When a robot's shoulder overruns its range, a peg under the arm hits one of two buffers. This part holds both on the base's deck. Datum: shoulder axis, y rearward, deck at z 0.

Each buffer is 28 wide, 20 high and 21 thick, with an M8 stud 12 long. Its back lies at x ±42.1, y 93.7, z 11, and it faces forward and outward, 43.5° from straight ahead. The deck has Ø8 dowels at x 0, y 94 and 118, standing 14 proud, and M6 threads 14 deep at x ±20, y 94 and 118.

Room: outside the Ø162 shoulder flange, ahead of y 132, and below z 22, where the arm sweeps past. Worst load: 35 kN along one buffer, once, after which buffers are changed by hand on site. 400 a year.

One block for both buffers lets the two sides share screws and dowels. It is a hexagon in plan, milled from 6061 flat bar. Its two slanted front faces are the buffers' seats, 30 wide over their rounded edges, and the load presses on them with 35,000 / (28 × 20) = 63 MPa.

At 21 high it backs the buffer's full face and passes 1 mm under the arm. The front edge clears the flange by 2.4 mm. Counterbores 8 deep sink the M6 heads and leave 13 mm under them. The dowel holes are Ø10.1, so the block goes over its four dowels even with each hole 0.02 off its place in block and deck, and lifts off without a puller.

The blow sizes the fixing, since it passes 22 mm beside the dowels' middle. With two Ø8 dowels at x 0, 35 × 22 / 24 = 32 kN of couple would add to the direct share, and the rear dowel would see 46 kN if the screws took nothing. Unhardened, it shears at about 20 kN. Four M6 screws, loose in their 6.6 holes, would add only some 6 kN of friction before the block slips. Such a fixing would be loaded to about twice what it bears.

So the block takes four hardened Ø10 dowels at x ±20, and two M6 screws at x 0. The dowels lie 23.3 mm from their middle, and when all four bear, the worst sees at most 35 / 4 + 35 × 22 / (4 × 23.3) = 17 kN, or 220 MPa in shear. The blow's line passes within 1 mm of the rear dowel on the struck side, though, and the holes' play may leave that one nearly all 35 kN, or 450 MPa. A hardened dowel bears over 700 MPa, and the aluminium round it yields until the others help. The screws only hold the block down: the blow tilts it with at most 35 × 11 = 385 N m, and their preload of some 9 kN each, 44 and 26 mm from the far edge, resists with 630 N m. The fixing still needs an impact test.

The deck's designer is asked to change the deck to suit: four hardened Ø10 dowels, pressed in and standing 14 proud, at x ±20, y 94 and 118, and M6 threads 14 deep at x 0, y 94 and 118. The block doesn't fit a deck with the two Ø8 dowels.

The model, in build123d:

```python
"""Stop block."""

import math
from build123d import *

def polar(radius, angle, centre=(0, 0)):
    return centre[0] + radius * math.cos(math.radians(angle)), centre[1] + radius * math.sin(math.radians(angle))


def slope(angle):
    return math.tan(math.radians(angle))


J1_RANGE = 132
J1_POSE = 90  # from straight ahead
PITCH = {3: 0.5, 4: 0.7, 5: 0.8, 6: 1.0, 8: 1.25}
CLEAR = {3: 3.4, 4: 4.5, 5: 5.5, 6: 6.6, 8: 9}
SPOT = {4: 7.5, 5: 9.5, 6: 11}  # counterbores for socket heads
PEG_R = 95
PEG_L, OVERRUN = 36, 1.5  # its length across the link; degrees from the range's end to the buffer
BUFFER, BUFFER_M, BUFFER_STUD, BUFFER_Z = (28, 20, 21), 8, 12, 11  # wide, high, thick
BUFFER_SEATS = [(polar(PEG_L / 2 + BUFFER[2], a + side * 90, polar(PEG_R, a)), a + side * 90) for side in (-1, 1) for a in [side * (J1_RANGE + OVERRUN) - J1_POSE]]
BLOCK_SEAT_W, BLOCK_REAR, BLOCK_H, BLOCK_GRIP, BLOCK_ROWS = 30, 128, 21, 13, (94, 118)  # one stop block stands between both buffers
BLOCK_SCREWS = [(0, y) for y in BLOCK_ROWS]
BLOCK_PINS = [(x, y) for x in (-20, 20) for y in BLOCK_ROWS]  # hardened dowels, 10 across, take the blow
BLOCK_PIN_HOLE = 10.1  # the dowels are pressed into the deck; the block slips over them, and lifts off for a change of buffers
UP = [0, 0, 1]


def disc(d, z0, z1, at=((0, 0),), plane=Plane.XY, mode=Mode.ADD):
    """Cylinders between two heights over a plane."""
    with Locations(*[plane.location * Location((x, y, (z0 + z1) / 2)) for x, y in at]):
        Cylinder(d / 2, abs(z1 - z0), mode=mode)


def holes(d, z0, z1, at=((0, 0),), plane=Plane.XY):
    disc(d, z0, z1, at, plane, Mode.SUBTRACT)


def drilled_depth(m, thread):
    return thread + 3 * PITCH[m]


def tapped(m, z, thread, at, plane=Plane.XY):
    """Blind tapped holes from the face at z; thread is their depth, negative downward."""
    holes(m, z, z + thread, at, plane)
    holes(m - PITCH[m], z, z + math.copysign(drilled_depth(m, abs(thread)), thread), at, plane)


def block_outline():
    """A hexagon, whose two slanted front sides are the buffers' seats."""
    middle, way = BUFFER_SEATS[1]
    inner, outer = (polar(BLOCK_SEAT_W / 2, way + turn, middle) for turn in (90, -90))
    half = [inner, outer, (outer[0] + (BLOCK_REAR - outer[1]) / slope(way), BLOCK_REAR)]
    with BuildSketch() as outline:
        Polygon(*half, *[(-x, y) for x, y in half[::-1]], align=None)
        fillet(outline.vertices(), 1)
    return outline.sketch


def buffer_seat(middle, way):
    """On the stop block: z points at the peg, x lies level."""
    return Plane((*middle, BUFFER_Z), x_dir=polar(1, way + 90), z_dir=polar(-1, way))


with BuildPart() as block:
    extrude(block_outline(), BLOCK_H, dir=UP)
    holes(CLEAR[6], 0, BLOCK_H, BLOCK_SCREWS)
    holes(SPOT[6], BLOCK_GRIP, BLOCK_H, BLOCK_SCREWS)
    holes(BLOCK_PIN_HOLE, 0, BLOCK_H, BLOCK_PINS)
    for place in BUFFER_SEATS:
        tapped(BUFFER_M, 0, -BUFFER_STUD - 1, [(0, 0)], buffer_seat(*place))

result = block.part
```
